A welding robot's turning head has a short tube on top that steers the welding cable past the arm. I need the piece that holds this tube to the head.

Take the first fixing point as x=y=0, on the flat top of a 2.5 mm sheet cover. There is an M6 thread under the cover there, and another at x=−17, y=0. A clamping block, 20 mm in x and 24 mm in y, stands on your part over the second thread, and its screw passes through. The cover ends at y=11.

The tube is mild steel, 54 mm outside with a 3 mm wall. It lies along y with its axis at x=34, from y=−13 to y=79, and rests directly on your part. Allow for a 50 N tug on the cable at the tube's far end. It sits in spatter. We build 3,000 robots a year, one piece each.

The tube lies flat on the cover's level and both threads are beside it, so a plain plate does the job: 88 x 43 mm, laser-cut from 4 mm mild steel. S235 is chosen because the tube is mild steel too and can be welded straight to it, with a seam in the groove on each side.

The plate runs from y=−12 to y=31, which gives the tube 43 mm of support, 20 mm of it past the cover's edge. A 50 N tug at y=79 tips the plate over that edge at y=11. The screws, 11 mm behind it, then pull with 50 x 68 / 11 = 310 N between them, little for M6.

Two 6.6 mm holes, 17 mm apart, take the screws. The plate reaches to x=−28, so the clamping block stands on it with all but the tip of one corner. The corners are rounded to 4 mm.

CAD program (CadQuery, mm):

```python
"""Guide foot, drawn in the turning head's frame: the first fixing point, on top of the cover, lies at (-152, 29, 248.5)."""

import cadquery as cq

CLEARANCE = {3: 3.4, 4: 4.5, 5: 5.5, 6: 6.6, 8: 9, 10: 11, 16: 18}

PLATE = 2.5
TRAY_TOP = 246
GUIDE_FROM = 16
GUIDE_FOOT = 4
GUIDE_SCREWS = [(-152, 29)]
CLEAT_SCREWS = [(-169, 29)]

result = (
    cq.Workplane("XY", origin=(-180, GUIDE_FROM + 1, TRAY_TOP + PLATE))
    .box(88, 43, GUIDE_FOOT, centered=False)
    .edges("|Z")
    .fillet(4)
    .faces(">Z")
    .workplane(origin=(0, 0, 0))
    .pushPoints(GUIDE_SCREWS + CLEAT_SCREWS)
    .hole(CLEARANCE[6])
)
```
